In a finned condenser, propane passes through a row of U-shaped copper tubes. Where two of them follow each other, a short link has to carry the flow from one mouth to the next.

- The two mouths lie side by side, 30 mm between centres, and face the same way.
- Each has a bore of 8.2 mm; the link enters it by 8 mm.
- The mouths are sunk 7.6 mm behind the edge of the steel end plate's flange. A torch must reach the joint.
- Pressure is up to 20 bar, at up to 60 °C.
- The joints must stay tight for the life of the freezer.
- Yearly need: 4,000.

Copper brazes to the copper tubes without flux trouble and bends cold. An 8 mm tube leaves 0.1 mm all round in the 8.2 mm bore, a gap that draws the braze in.

The 30 mm between centres sets a bend radius of 15 mm, just under twice the diameter, which a tube bender can still do with a mandrel. The legs are 16 mm long. Half of that goes into the mouth and half stands free, so the curve begins 0.4 mm outside the flange's edge and the joint stays open to the torch.

With a 0.8 mm wall, 20 bar gives 2 × 8 / (2 × 0.8) = 10 MPa. Even where the outside of the bend thins to about 0.63 mm it is 13 MPa, low for soft copper.

CAD program (build123d, mm):

```python
"""Return bend."""

from build123d import *

TUBE_PITCH = 30
RETURN_BEND = (8, 0.8, 16)
CUT = Mode.SUBTRACT


def hairpin(d, wall, leg):
    with BuildPart() as tube:
        with BuildLine() as path:
            Line((leg, TUBE_PITCH / 2), (0, TUBE_PITCH / 2))
            ThreePointArc((0, TUBE_PITCH / 2), (-TUBE_PITCH / 2, 0), (0, -TUBE_PITCH / 2))
            Line((0, -TUBE_PITCH / 2), (leg, -TUBE_PITCH / 2))
        with BuildSketch(Plane((leg, TUBE_PITCH / 2), z_dir=(-1, 0, 0))):
            Circle(d / 2)
            Circle(d / 2 - wall, mode=CUT)
        sweep(path=path.line)
    return tube.part


result = hairpin(*RETURN_BEND)
```
